Front half of the white cover on a robot's left upper arm. The load is carried by a metal bracket inside.

Origin: where the arm's sideways-lifting axis, which runs fore and aft along y, crosses the arm. z points up the arm, +x outward, -y forward.

- Bracket: flat face at y = -18.1, with holes for 2.2 mm screws at x = ±15, z = -42. They are driven from behind, while the rear half is still off.
- Rear half: meets this one at y = 0. Its 2 mm lip reaches forward under this half, from z = -54 to -38 on the inner side and to 10 on the outer.
- Shoulder opening: a bonded bead, 51.6 mm wide, frames it. Above the line through x = 0, z = -7 that falls at 42 degrees toward the inner side, this width must be open, except for the bead's two lower corners, which are rounded to 12 mm.
- Elbow cover: about 50 mm across at z = -59; it slips up inside.
- Forearm: folds up to 90 degrees about an axis at z = -116, inward and 25 degrees forward, and must clear the lower edge.
- If somebody holds the arm at stall, 33 N press on the cover 60 mm below the axis.
- No screws may show in front. 2,000 a year.

White ABS, injection moulded, gives the finished surface and the hidden fixings in one step. The half is open toward the rear, so it leaves its mould forward.

The wall is 2.2 mm. Two 5 mm bosses grow from its inside to the bracket's face, with pilot holes for the screws that come from behind, so the front stays plain. They stand 30 mm apart, which keeps the shell from twisting when somebody grips the arm.

Where the rear half's lip comes, the inner half of the wall is cut away with 0.2 mm to spare. The lip then sets the two halves flush.

The shoulder opening follows the bead with 0.1 mm for glue. The lower edge is a curve: it hangs to about z = -88 in the middle and climbs to about -66 on the outer side and -70 on the inner, toward which the forearm folds. It covers the top of the elbow's cover in front. The edge also rises slightly toward the front, where the mould's two halves shut on each other.

As drawn, the forearm doesn't clear this edge when it is folded to 90 degrees: near x = -12, y = -22 both lie about 30 mm above the elbow's axis, so they touch. From x = -15 to -8 the edge must rise by 1 mm.

The model, in CadQuery:

```python
"""Left arm front."""

import math
import cadquery as cq

LIMB_WALL = 2.2
SEAM, BOND = 0.2, 0.1  # gap between two shells; glue line
BOSS_DRAFT = math.tan(math.radians(0.7))
SMALL_BOSS_D, SMALL_PILOT, SMALL_PILOT_DEPTH = 5, 1.7, 5.8  # for a 2.2 screw for plastics
UPPER = [(28, 6, 7, 9, 2), (27, 20, 22, 23, 2.2), (14, 28, 32, 31, 2.4), (-4, 28, 35, 32, 2.4), (-15, 28, 36, 32, 2.4), (-19, 28, 32, 31.5, 2.3), (-36, 29, 32, 31, 2.2),
         (-64, 29, 29.5, 29.5, 2.1), (-92, 26, 26, 26.5, 2)]
UPPER_HEM = [(-34, -65), (-26, -71.5), (-15, -86.5), (0, -91), (13, -84.5), (23, -71), (32, -64)]  # x, z
HEM_DRAFT = 0.1  # its rise toward the front and the back; the mould shuts on it
ARM_LIP, ARM_LIP_Z = 2, (-54, -38, 10)  # its lower end, and its upper end on the inner and the outer side
SLOT_HALF, SLOT_LEAN, SLOT_PAST, TRIM = 23.6, 42, 3, 2.2
SHEET = 2
SERVO_FACE = 16
FORK_PLAY = 0.1
FRONT_SHELL_SCREWS = (15, 42)
PLATE_TOP = SERVO_FACE + SHEET  # half the servo inside the bracket, and the bracket's sheet
FORK_TOP = PLATE_TOP + FORK_PLAY
AROUND = 32


def blend(rows, count):
    """Sections at even steps along the fair curve (a cubic B-spline) that the control rows span."""
    spans, fine = len(rows) - 3, []
    knots = [0, 0, 0, *range(spans + 1), spans, spans, spans]
    for i in range(401):
        u = spans * i / 400
        k = min(int(u), spans - 1)
        d = list(rows[k:k + 4])
        for r in (1, 2, 3):
            for j in range(3, r - 1, -1):
                a = (u - knots[j + k]) / (knots[j + k + 4 - r] - knots[j + k])
                d[j] = mixed(d[j - 1], d[j], a)
        fine.append(d[3])
    run = [0]
    for a, b in zip(fine, fine[1:]):
        run.append(run[-1] + math.hypot(b[0] - a[0], max(abs(q - p) for p, q in zip(a[1:], b[1:]))))
    return [looked_up(run, fine, run[-1] * i / (count - 1)) for i in range(count)]


def mixed(a, b, share):
    return [p + (q - p) * share for p, q in zip(a, b)]


def looked_up(keys, rows, key):
    i = min(max(sum(k <= key for k in keys), 1), len(keys) - 1)
    return mixed(rows[i - 1], rows[i], (key - keys[i - 1]) / (keys[i] - keys[i - 1]))


def limb_ring(z, inner, outer, depth, n):
    """Points round a superellipse, from its top toward the right."""
    points = []
    for k in range(AROUND):
        s, c = math.sin(2 * math.pi * k / AROUND), math.cos(2 * math.pi * k / AROUND)
        r = (abs(s) ** n + abs(c) ** n) ** (-1 / n)
        points.append(cq.Vector(r * s * (outer if s > 0 else inner), r * c * depth, z))
    return points


def inset(rings, depth):
    """The sections of the surface that lies this far under the given one."""
    def normal(i, k):
        along = rings[min(i + 1, len(rings) - 1)][k] - rings[max(i - 1, 0)][k]
        return along.cross(rings[i][(k + 1) % AROUND] - rings[i][k - 1]).normalized()

    middle = len(rings) // 2
    outward = math.copysign(1, normal(middle, 0).dot(rings[middle][0] - rings[middle][AROUND // 2]))
    return [[p - normal(i, k) * (outward * depth) for k, p in enumerate(ring)] for i, ring in enumerate(rings)]


def hoop(ring):
    return cq.Wire.assembleEdges([cq.Edge.makeSpline(ring, periodic=True, parameters=list(range(AROUND + 1)))])


def surface(rings):
    """The loft through the sections, without its flat ends."""
    loft = cq.Solid.makeLoft([hoop(ring) for ring in rings], len(rings) == 2)
    return [face for face in loft.Faces() if face.geomType() != "PLANE"]


def filled(rings):
    """The solid within the sections, closed by a shallow lid at each end."""
    faces = surface(rings)
    for ring in (rings[0], rings[-1]):
        centre = sum(ring, cq.Vector()) * (1 / AROUND)
        facing = (ring[0] - ring[AROUND // 2]).cross(ring[AROUND // 4] - ring[-AROUND // 4]).normalized()
        lid = [centre + (p - centre - facing * (p - centre).dot(facing)) * 0.5 for p in ring]
        faces += [*surface([ring, lid]), cq.Face.makeFromWires(hoop(lid))]
    return cq.Solid.makeSolid(cq.Shell.makeShell(faces))


def shell_of(rings, wall):
    """A closed wall: the outer and the inner surface, and a straight band between them at each end."""
    inner = inset(rings, wall)[::-1]
    faces = [*surface(rings), *surface([rings[-1], inner[0]]), *surface(inner), *surface([inner[-1], rings[0]])]
    return cq.Solid.makeSolid(cq.Shell.makeShell(faces))


def block(x0, x1, y0, y1, z0, z1):
    return cq.Workplane("XY", origin=(x0, y0, z0)).box(x1 - x0, y1 - y0, z1 - z0, centered=False)


def slot_cutter(grow):
    """The shoulder's opening, grown all round by so much."""
    return (
        cq.Workplane("XY", origin=(0, 0, -60))
        .polyline([(-SLOT_PAST - grow - 2.2, 0), (-SLOT_PAST - grow, -SLOT_HALF - grow), (60, -SLOT_HALF - grow), (60, SLOT_HALF + grow), (-SLOT_PAST - grow, SLOT_HALF + grow)])
        .close()
        .extrude(120)
        .edges("|Z")
        .edges("not (<X or >X)")
        .fillet(10 + grow)
        .rotate((0, 0, 0), (0, 1, 0), -90 - SLOT_LEAN)
    )


def arm_lip(gap):
    """The strip in front of the seam that the rear half's lip lies in. It ends square, short of the shoulder's opening."""
    low, inner, outer = ARM_LIP_Z
    return block(-44, 0, -ARM_LIP - gap, 1, low - gap, inner + gap).union(block(0, 44, -ARM_LIP - gap, 1, low - gap, outer + gap))


def hem_outline(y):
    rise = HEM_DRAFT * abs(y)
    return (
        cq.Workplane("XZ", origin=(0, y, 0))
        .spline([(x, z + rise) for x, z in UPPER_HEM])
        .lineTo(45, UPPER_HEM[-1][1] + rise)
        .lineTo(45, 40)
        .lineTo(-45, 40)
        .lineTo(-45, UPPER_HEM[0][1] + rise)
        .close()
        .val()
    )


upper_rings = [limb_ring(*row) for row in blend(UPPER, 28)]

# The body that ends half way through a shell's wall: bosses are trimmed by it, and rebates are cut to it.
mid_wall = filled(inset(upper_rings, LIMB_WALL / 2))

# The front half of the left upper arm's skin, down to its hem
region = cq.Workplane(obj=cq.Solid.makeLoft([hem_outline(-SEAM / 4), hem_outline(-40)], True))
region = region.cut(arm_lip(SEAM).intersect(cq.Workplane(obj=mid_wall)))
half = cq.Workplane(obj=shell_of(upper_rings, LIMB_WALL)).intersect(region)
half = half.cut(slot_cutter(TRIM + BOND))

# Bosses from their seats to the wall. Their pilot holes, for screws for plastics, go down to the wall, or as far as a core pin can.
across_arm, along = FRONT_SHELL_SCREWS
way, reach = cq.Vector(0, -1, 0), 90
seats = [cq.Vector(s * across_arm, -FORK_TOP, -along) for s in (1, -1)]
for seat in seats:
    boss = cq.Solid.makeCone(SMALL_BOSS_D / 2, SMALL_BOSS_D / 2 + BOSS_DRAFT * reach, reach, seat, way)
    half = half.union(cq.Workplane(obj=boss).intersect(cq.Workplane(obj=mid_wall)))
for seat in seats:
    height = sum(e.Length() for e in cq.Edge.makeLine(seat, seat + way * reach).intersect(mid_wall).Edges())
    depth = min(max(height - 1, SMALL_PILOT_DEPTH), 10 * SMALL_PILOT)
    pilot_r = (SMALL_PILOT + 0.1) / 2
    half = half.cut(cq.Workplane(obj=cq.Solid.makeCone(pilot_r, pilot_r - BOSS_DRAFT * depth, depth, seat, way)))

result = half
```
